- This part backs the rear gibs of a shear's blade beam, inside a welded column.
- Datum: x outward from the column's open side, y to the rear from the cutting line, z from the floor.
- The gibs' backs lie at y = 143. Three M20 x 1.5 adjusters hold them, at x = 34 and z = 715, 875 and 955; their lock nuts bear at y = 165.
- The lowest gib has one adjuster only. An 8 mm pin at x = 13, z = 660 keeps it from turning.
- The column's side wall is at x = 70. Two stays brace it from behind, at z = 795 and 1035.
- A tray on the column's top, z = 1120, is held by an M8 screw at x = 35, y = 155.
- Load to the rear on the upper two adjusters, estimated: tipping and blade parting, (39 kN x 60 + 12 kN x 145) / 240 = 17 kN.
- 120 a year.

**Flat bar, 70 x 20 mm, 560 mm long, in S235.** It is sawn to length, drilled and tapped while it is still a loose bar, then welded to wall and stays.

- **70 mm wide:** it reaches from the open side to the wall, so the weld runs along its whole edge.
- **20 mm thick:** it fills the space up to the nuts' seat and leaves 2 mm behind the gibs for setting. The adjusters stand 36 mm from the wall. If their 17 kN spreads at 45 degrees over 80 + 2 x 36 = 152 mm of height, the bar's root sees 17 000 x 36 / (152 x 20² / 6) = 60 N/mm², without counting the stays.
- **Three M20 x 1.5 threads** run through the full thickness, since they take the beam's push directly.
- **The pin's hole** is reamed 0.02 mm under 8 mm, so the pin stays in by its press fit.
- **An M8 thread, 16 mm deep,** in the upper end takes the tray's screw.

CAD program (OpenSCAD, mm):

```openscad
// Rear guide. x and z run from the column's datum, y from the middle of the bar's thickness, which lies 155 behind the cutting line.

$fn = 96;

eps = 0.01;
PITCH = [[4, 0.7], [6, 1], [8, 1.25], [10, 1.5], [12, 1.75], [16, 2], [20, 2.5]];  // ISO 261 coarse threads
CORE = [[4, 3.3], [6, 5], [8, 6.8], [10, 8.5], [12, 10.2], [16, 14]];  // ISO 2306 tap drills
PIN_FIT = 0.02;
FRAME_W = 80;
WALL = 10;
POCKET = FRAME_W - WALL;
COLUMN_TOP = 1120;
GUIDE_T = 20;
GUIDE_BOTTOM = 560;
GIB_PIN_D = 8;
GIB_PIN_X = 13;
GIB_PIN_DROP = 55;
UPPER_GIB = [220, 80];
UPPER_GIB_Z = 915;
SHORT_GIB_Z = 715;
REAR_ADJUSTER_Z = [SHORT_GIB_Z, UPPER_GIB_Z - UPPER_GIB[1] / 2, UPPER_GIB_Z + UPPER_GIB[1] / 2];
ADJUSTER_X = 34;
ADJUSTER_D = 20;

// A hole along y through the guide's thickness.
module cross_hole(x, z, d) {
    translate([x, 0, z])
        rotate([90, 0, 0])
            cylinder(d = d, h = GUIDE_T + 2 * eps, center = true);
}

// A hole that goes down from the origin.
module drill(d, depth) {
    translate([0, 0, -depth])
        cylinder(d = d, h = depth + eps);
}

// Blind threads; their core holes are three pitches deeper.
module tap(thread, depth) {
    drill(thread, depth);
    drill(lookup(thread, CORE), depth + ceil(3 * lookup(thread, PITCH)));
}

// The first adjuster is the short gib's.
module guide_holes(adjusters) {
    for (z = adjusters)
        cross_hole(ADJUSTER_X, z, ADJUSTER_D);
    cross_hole(GIB_PIN_X, adjusters[0] - GIB_PIN_DROP, GIB_PIN_D - PIN_FIT);
    translate([POCKET / 2, 0, COLUMN_TOP])
        tap(8, 16);
}

difference() {
    translate([0, -GUIDE_T / 2, GUIDE_BOTTOM])
        cube([POCKET, GUIDE_T, COLUMN_TOP - GUIDE_BOTTOM]);
    guide_holes(REAR_ADJUSTER_Z);
}
```
